- Terminal of a fuse base. It leads the current from a fuse clip to a bolted cable lug or busbar: 630 A in free air, 445 A in the shut enclosure.
- Datum: axis of the M8 screw that clamps it to the clip; "outward" means away from the fuse.
- Clip: flat floor 30 mm wide, from 12 mm inward to 17 mm outward of the datum, between walls 36 mm apart.
- Insulating base: its top is level with the clip's floor and ends 35 mm outward.
- Lug or busbar: 30 mm wide, on the upper face, with an M10 bolt 53 mm outward. The bolt comes from below with a 20 mm washer.
- Neighbouring phases are 80 mm away.
- It does not move. Joints must stay good for years in warm, closed air.
- 2,000 enclosures a year with six each: 12,000.

A straight piece of 30 x 6 mm copper bar does this job. Its 180 mm² carry 630 / 180 = 3.5 A/mm², or 2.5 at 445 A. Using the bar's full width, each piece is pierced and cropped without side scrap. Silver keeps the contact faces conducting as they age.

- **Length, 80 mm:** 12 mm inward of the M8 screw, so that it covers the whole clip floor; 53 mm to the M10 bolt; and 15 mm beyond.
- **Overhang:** the bolt stands 18 mm past the base's end, which leaves 8 mm between the base and the 20 mm washer under the bar.
- **Holes:** 9 mm for M8 and 11 mm for M10. The play lets the bar settle flat on the clip and line up with the lug.
- A tap-off hole lies 32 mm outward of the M8 screw. It is tapped M6, for which 5 mm is the core hole. A plain hole would hold no screw, since the base runs 3 mm further out right under the bar and leaves no room for a nut. The screw must end within the bar's 6 mm, or it presses on the base.

The model, in CadQuery:

```python
"""Fuse tongue. Y counts outward from the fuse's middle, so the M8 screw's axis is at Y = 52; Z counts up from the face on the clip."""

import cadquery as cq

M8_CLEAR = 9
M10_CLEAR = 11
BAR_W, BAR_T, BAR_END = 30, 6, 15
CLIP_GAP = 80
CLIP_L = 24
CLIP_Y = (CLIP_GAP + CLIP_L) / 2
TERMINAL_CENTRES, TAP_OFF_Y, TAP_OFF_D = 210, 84, 5  # the terminals take M10, where the standard for fuse bases of this size (NH3) has M12; the tap-off hole is tapped M6, and drawn as its core hole

start, end = CLIP_GAP / 2, TERMINAL_CENTRES / 2 + BAR_END
tongue = (
    cq.Workplane("XY")
    .center(0, (start + end) / 2)
    .rect(BAR_W, end - start)
    .extrude(BAR_T)
)
for y, d in ((CLIP_Y, M8_CLEAR), (TAP_OFF_Y, TAP_OFF_D), (TERMINAL_CENTRES / 2, M10_CLEAR)):
    tongue = tongue.cut(cq.Workplane("XY").center(0, y).circle(d / 2).extrude(BAR_T))

result = tongue
```
